Turning a knob outside an oil lantern raises the wick through this part, which runs 5 mm beside the burner's axis and carries three toothed wheels, 0.8 mm thick with 2.92 mm bores, centred at -5, 0 and 5 mm along it, with loose 4.2 mm spacers between them. The burner's wall bears it in a 3.2 mm notch on the knob's side and a 2.2 mm notch on the far side, where the wall lies from -13.6 to -15.1 mm, and it crosses the lantern's shell at 51 mm in a notch 3.4 mm wide. The knob, 1.2 mm thick with a 2.1 mm square hole, starts at 80 mm; it passes 0.08 N m and may be knocked sideways with 20 N, and 20,000 sets are built a year.

I head the shaft from low-carbon steel wire, because both ends have to be peened. It is 3 mm thick. A 20 N knock bends it over the shell's notch, 30 mm from the knob, at 600 / 2.65 = 226 MPa.

The wheels go on from the far end. The tail is 2.8 mm thick, so they slip over it, and are then pressed on a 3 mm knurled length up to a 4.5 mm shoulder at 5.4 mm, which sets their places.

On the far side a 2 mm journal runs in the small notch, between a step at -13.4 mm and a head peened at -15.3 mm. That leaves about 0.2 mm each way, so a push on the knob doesn't reach the wheels. The knob sits on a 2 mm square under a second peened head. At 0.08 N m the square is twisted at about 48 MPa.

The model, in CadQuery:

```python
"""Wick shaft."""

import math

import cadquery as cq

SHAFT_D = 3
KNOB_T = 1.2
KNOB_AT = 80
PEEN_D, PEEN_H = 4.2, 2
SQUARE = 2
WHEEL_T = 0.8
WHEEL_PITCH = 5
TAIL_D = 2.8
KNURL_AT = -6.5
SHOULDER_L = 1.5
SPACER_D = 4.5
SHOULDER_AT = WHEEL_PITCH + WHEEL_T / 2
JOURNAL_D = 2
JOURNAL_L = 1.9
JOURNAL_AT = -13.4
JOURNAL_PEEN = (3.2, 1.2)
EDGE = 0.3


def turned(outline):
    return cq.Workplane("XZ").polyline(outline).close().revolve(360, (0, 0), (0, 1))


def button(d, h):
    """A domed head that stands on z = 0."""
    radius = (h**2 + (d / 2) ** 2) / (2 * h)
    half_angle = math.atan2(h, d / 2)
    middle = (radius * math.sin(half_angle), h - radius + radius * math.cos(half_angle))
    return (
        cq.Workplane("XZ")
        .moveTo(0, h)
        .lineTo(0, 0)
        .lineTo(d / 2, 0)
        .threePointArc(middle, (0, h))
        .close()
        .revolve(360, (0, 0), (0, 1))
    )


def shaft_outline(journal_length):
    tail, r, shoulder, end = TAIL_D / 2, SHAFT_D / 2, SPACER_D / 2, SHOULDER_AT + SHOULDER_L
    return [(0, JOURNAL_AT - journal_length), (JOURNAL_D / 2, JOURNAL_AT - journal_length), (JOURNAL_D / 2, JOURNAL_AT),
            (tail, JOURNAL_AT), (tail, KNURL_AT - EDGE), (r, KNURL_AT),
            (r, SHOULDER_AT), (shoulder, SHOULDER_AT), (shoulder, end), (r, end), (r, KNOB_AT)]


def shaft_blank(journal_length, square_length):
    square = cq.Workplane("XY", origin=(0, 0, KNOB_AT)).rect(SQUARE, SQUARE).extrude(square_length)
    return turned([*shaft_outline(journal_length), (0, KNOB_AT)]).union(square)


def inverted(piece, z):
    """Turn a piece upside down and put it at z on the shaft's axis."""
    return piece.rotate((0, 0, 0), (1, 0, 0), 180).translate((0, 0, z))


result = (
    shaft_blank(JOURNAL_L, KNOB_T)
    .union(button(PEEN_D, PEEN_H).translate((0, 0, KNOB_AT + KNOB_T)))
    .union(inverted(button(*JOURNAL_PEEN), JOURNAL_AT - JOURNAL_L))
)
```
